We need the top of an instrument column, with its display and keys, to be read by someone standing or sitting at the bench. Datum: middle plane, column front y = 0, bench.

It sits on a shell whose upper edge rises from z 266.5 at y 0 to z 321 at y 84; the shell is 284 mm wide outside in front, with 2.4 mm walls. A rear panel has its inner face at y 82.5 and 3.4 mm holes at x 0 and ±115, z 314.

The membrane keypad is 277 × 77 × 0.5 mm and self-adhesive. From its middle, the display window, 157 × 47 mm, lies 45.5 mm left and 1.75 mm down, and the tail 88 mm right and 30 mm down; the tail ends in a six-pole socket of 2.54 mm pitch. The display has a bezel 158 × 48 mm and 8.5 mm high, on a board with holes at 176 × 54 mm. Keys are pressed with 10 N. Mains is nearby. 600 a year.

Reading from both heights asks for a tilted face: 37°, and 84.5 mm along the slope, just enough for the 77 mm keypad. The piece is moulded in flame-retardant ABS with 2.4 mm walls, 1.9 mm under the keypad's recess, since it needs bosses and lugs on its hidden side.

The keypad lies in a recess 0.5 mm deep, so its edge is flush and can't be picked up. The display's bezel comes through a window with 0.3 mm all round, level with the recess floor, and the keypad's frame covers the joint. To put it there, four bosses end 8.5 mm below that floor and take the board's screws. A slot of 18 × 3 mm lets the tail's socket through.

Three lugs reach down inside to the rear panel. They are drilled after moulding, square to the panel, because those holes lie at 37° to the face. Two ribs dip inside the shell's walls and centre the console, and the seam has a gap of 0.2 mm.

The model, in CadQuery:

```python
"""Console, drawn in the plane of its face: x to the right, y up the slope, z off the face.

The origin is the face's lower edge on the middle plane; on the column it lies at y 0, z 284, and the face is tilted by 37 degrees.
"""

import math
import cadquery as cq

THICK = 1.5
WALL = 2.4
DRAFT = math.tan(math.radians(0.6))
PILOT, BOSS_D = 2.3, 6.0  # for 2.9 mm tapping screws
SIDES = (-1, 1)
WIDTH = 286
COLUMN_D = 84
SHELL_X = WIDTH / 2 - COLUMN_D * DRAFT
SEAM_FRONT, SEAM_BACK, CONSOLE_Z, SLOPE, FACE = 266.5, 321, 284, math.radians(37), 84.5
DISPLAY_X = -45.5
DISPLAY_S = 40.5
BEZEL = (158, 48)
BEZEL_H = 8.5
MODULE_HOLES = (176, 54)
KEYPAD, KEYPAD_T, TAIL = (277, 77), 0.5, (88, 12)
LUG_X, LUG_TIP, LUG_SCREW_Z, LOCATOR_Y = (-115, 0, 115), 304, 314, 16
PANEL_Y = COLUMN_D - THICK
MODULE_SCREWS = [(DISPLAY_X + i * MODULE_HOLES[0] / 2, DISPLAY_S + j * MODULE_HOLES[1] / 2) for i in SIDES for j in SIDES]


def pocket(centre, size, depth, r):
    """A rounded rectangle, extruded down from the face."""
    return cq.Workplane("XY").center(*centre).rect(*size).extrude(-depth).edges("|Z").fillet(r)


def drafted(centre, size, depth):
    """A block that narrows with draft as it goes down from the face."""
    shrink = DRAFT * depth
    return (
        cq.Workplane("XY", origin=(*centre, 0))
        .rect(*size)
        .workplane(offset=-depth)
        .rect(size[0] - 2 * shrink, size[1] - 2 * shrink)
        .loft(ruled=True)
    )


def bosses(d, points, z, way, height):
    """Round moulded posts, or cored holes, with draft."""
    cone = cq.Solid.makeCone(d / 2, d / 2 - 1.5 * DRAFT * height, height, dir=cq.Vector(0, 0, way))
    return cq.Workplane("XY", origin=(0, 0, z)).pushPoints(points).eachpoint(lambda loc: cone.moved(loc), True)


def seam(y):
    """Height of the seam between shell and console."""
    return SEAM_FRONT + (SEAM_BACK - SEAM_FRONT) * y / COLUMN_D


def on_console(y, z):
    """A point of the side view, along the console's slope and off its face."""
    rise = z - CONSOLE_Z
    return (
        y * math.cos(SLOPE) + rise * math.sin(SLOPE),
        rise * math.cos(SLOPE) - y * math.sin(SLOPE),
    )


def console_side(wall):
    """The console's section in its own plane, or with wall that of the room in it."""
    low = [cq.Vector(*on_console(y, seam(y) + 0.2)) for y in (0, COLUMN_D)]
    high = [cq.Vector(0, 0), cq.Vector(FACE, 0)]
    if wall:
        down = [(a - b).normalized() for a, b in zip(low, high)]
        inward = [cq.Vector(1, 0), cq.Vector(-1, 0)]
        high = [b + (d + i) * (wall / -d.y) for b, d, i in zip(high, down, inward)]
        low = [b + d * 30 for b, d in zip(high, down)]
    return [(v.x, v.y) for v in (*low, *high[::-1])]


def console_front(wall):
    top, low = WIDTH / 2 - wall - 22 * 1.5 * DRAFT, WIDTH / 2 - wall + 28 * 1.5 * DRAFT
    return [(-top, 0), (top, 0), (low, -50), (-low, -50)]


def console_block(wall):
    """The side section, trimmed to the front view."""
    front = cq.Workplane("XZ", origin=(0, 120, 0)).polyline(console_front(wall)).close().extrude(160)
    return cq.Workplane("YZ").polyline(console_side(wall)).close().extrude(WIDTH, both=True).intersect(front)


room = console_block(WALL).faces(">Z").edges().fillet(0.8)
seat = -KEYPAD_T - BEZEL_H
console = (
    console_block(0)
    .edges()
    .filter(lambda e: e.BoundingBox().zmax > -0.01)
    .fillet(2)
    .cut(pocket((0, FACE / 2), (KEYPAD[0] + 0.4, KEYPAD[1] + 0.4), KEYPAD_T, 1.2))
    .cut(room)
    .cut(pocket((DISPLAY_X, DISPLAY_S), (BEZEL[0] + 0.6, BEZEL[1] + 0.6), WALL, 0.5))
)

# Slot for the keypad's tail, bosses for the display and lugs for the rear panel
console = (
    console.cut(cq.Workplane("XY").center(*TAIL).slot2D(18, 3).extrude(-WALL))
    .union(bosses(BOSS_D, MODULE_SCREWS, -WALL, -1, -seat - WALL))
    .cut(bosses(PILOT + 0.1, MODULE_SCREWS, seat, 1, 7.2))
)
tip, root = on_console(PANEL_Y, LUG_TIP), on_console(PANEL_Y, seam(PANEL_Y) + 0.8)
for x in LUG_X:
    lug = (
        cq.Workplane("YZ", origin=(x - 4, 0, 0))
        .polyline([(tip[0] - 0.8, tip[1]), tip, root, (FACE - 1.5, -WALL + 0.4), (tip[0] - 1.4, -WALL + 0.4)])
        .close()
        .extrude(8)
        .intersect(drafted((x, FACE), (6.6, 40), 40))
    )
    console = console.union(lug)

# ribs that centre the console in the shell
along, under = on_console(LOCATOR_Y, seam(LOCATOR_Y) + 0.3)
inner = SHELL_X - WALL - 0.1
rib = [(inner - 3, 0.4 - WALL), (inner + 1.5, 0.4 - WALL), (inner + 1.5, under), (inner, under), (inner - 0.6, under - 5), (inner - 2.4, under - 5)]
locator = (
    cq.Workplane("XZ", origin=(0, along + 2, 0))
    .polyline(rib)
    .close()
    .extrude(4)
    .intersect(drafted((0, along), (2 * WIDTH, 1.8), 25))
)
console = console.union(locator).union(locator.mirror("YZ"))

# Blind holes that end in the drill's point
way = cq.Vector(0, -math.cos(SLOPE), math.sin(SLOPE))
for x in LUG_X:
    start = cq.Vector(x, *on_console(PANEL_Y, LUG_SCREW_Z))
    console = console.cut(cq.Workplane(obj=cq.Solid.makeCylinder(PILOT / 2, 11, start, way)))
    console = console.cut(cq.Workplane(obj=cq.Solid.makeCone(PILOT / 2, 0, 0.3 * PILOT, start + way * 11, way)))

result = console
```
